A depth camera looks out through the face of a robot's head and needs holding from behind. Datum: the middle of the camera's back.
- Camera: 95 g, with two M3 threads in its back at ±22.5 mm.
- Head shell: two plastic bosses with M3 threaded inserts at ±53 mm, on the same level. Their ends lie in one plane with the camera's back.
- The shell's inner walls stand at ±57.5 mm.
- Screws are driven from behind, through the open back of the head.
- The camera must keep its aim through shocks of 10 g when the robot crosses floor joints.
- One per robot, 100 a year, hidden, dry.

All four fixing points lie in one plane and on one line, so a flat strip does it. It is laser-cut from 1.9 mm 5052-H32, with no bend and no coating.

The strip is 113.6 mm long, which leaves 0.7 mm to the shell at each end and 2.1 mm of metal outside the end holes. It is 12 mm high with R3 corners. All four holes are Ø3.4, so the camera can be set straight before the screws are tightened.

A 10 g shock on 95 g is 9.3 N, half at each end. The camera's screws stand 30.5 mm from the bosses, so the bending moment there is 142 N mm. Across a hole the section is (12 − 3.4) × 1.9² / 6 = 5.2 mm³. That gives 27 MPa, well inside what the sheet bears without a lasting bend.

CAD program (build123d, mm):

```python
"""Camera strap. Holds the head camera between two bosses of the shell. Its front lies on y = 0, and z points up.
The datum, the middle of the camera's back, is at (0, 0, 76)."""

import math
from build123d import *

def grid(us, vs):
    return [(u, v) for u in us for v in vs]


def both(size, about=0):
    return (about - size, about + size)


CLEAR = {2.5: 2.9, 3: 3.4, 4: 4.5, 5: 5.5, 6: 6.6, 8: 9, 10: 11}
CAMERA_SCREWS = grid([76], both(22.5))
STRAP_SCREWS = grid([76], both(53))
STRAP_T = 1.9
CUT = Mode.SUBTRACT
ALONG_Y = Plane(origin=(0, 0, 0), x_dir=(0, 0, 1), z_dir=(0, 1, 0))  # features drawn in (z, x) that run along y


def outline(*corners):
    """A sketch from corners (u, v) or (u, v, radius)."""
    points = [Vector(*c[:2]) for c in corners]
    ends = []
    for k, corner in enumerate(corners):
        here, radius = points[k], corner[2] if len(corner) > 2 else 0
        back, on = (points[k - 1] - here).normalized(), (points[(k + 1) % len(points)] - here).normalized()
        half = math.radians(back.get_angle(on)) / 2
        run = radius / math.tan(half)
        ends.append((here + back * run, radius and here + (back + on).normalized() * (radius / math.sin(half) - radius), here + on * run))
    with BuildSketch() as sketch:
        with BuildLine():
            for k, (start, middle, end) in enumerate(ends):
                if (start - ends[k - 1][2]).length > 1e-6:
                    Line(ends[k - 1][2], start)
                if (end - start).length > 1e-6:
                    ThreePointArc(start, middle, end)
        make_face()
    face = sketch.face()
    return face if face.normal_at().Z > 0 else -face


def panel(us, vs, radius=0):
    """A rectangle between limits, with round corners."""
    return outline((us[0], vs[0], radius), (us[1], vs[0], radius), (us[1], vs[1], radius), (us[0], vs[1], radius))


def prism(sketch, a, b, on=Plane.XY, mode=Mode.ADD):
    """Extrudes a sketch from a to b along the plane's normal."""
    return extrude(on.offset(a) * sketch, amount=b - a, dir=on.z_dir, mode=mode)


def drum(diameter, a, b, spots=((0, 0),), on=Plane.XY, mode=Mode.ADD):
    """Cylinders from a to b along the plane's normal."""
    with Locations(*[on.location * Pos(u, v, (a + b) / 2) for u, v in spots]):
        Cylinder(diameter / 2, abs(b - a), mode=mode)


def bore(diameter, a, b, spots=((0, 0),), on=Plane.XY):
    drum(diameter, a, b, spots, on, CUT)


z, x = STRAP_SCREWS[1]
with BuildPart() as strap:
    prism(panel(both(6, z), both(x + 3.8), 3), 0, STRAP_T, ALONG_Y)
    bore(CLEAR[3], 0, STRAP_T, CAMERA_SCREWS + STRAP_SCREWS, ALONG_Y)

result = strap.part
```
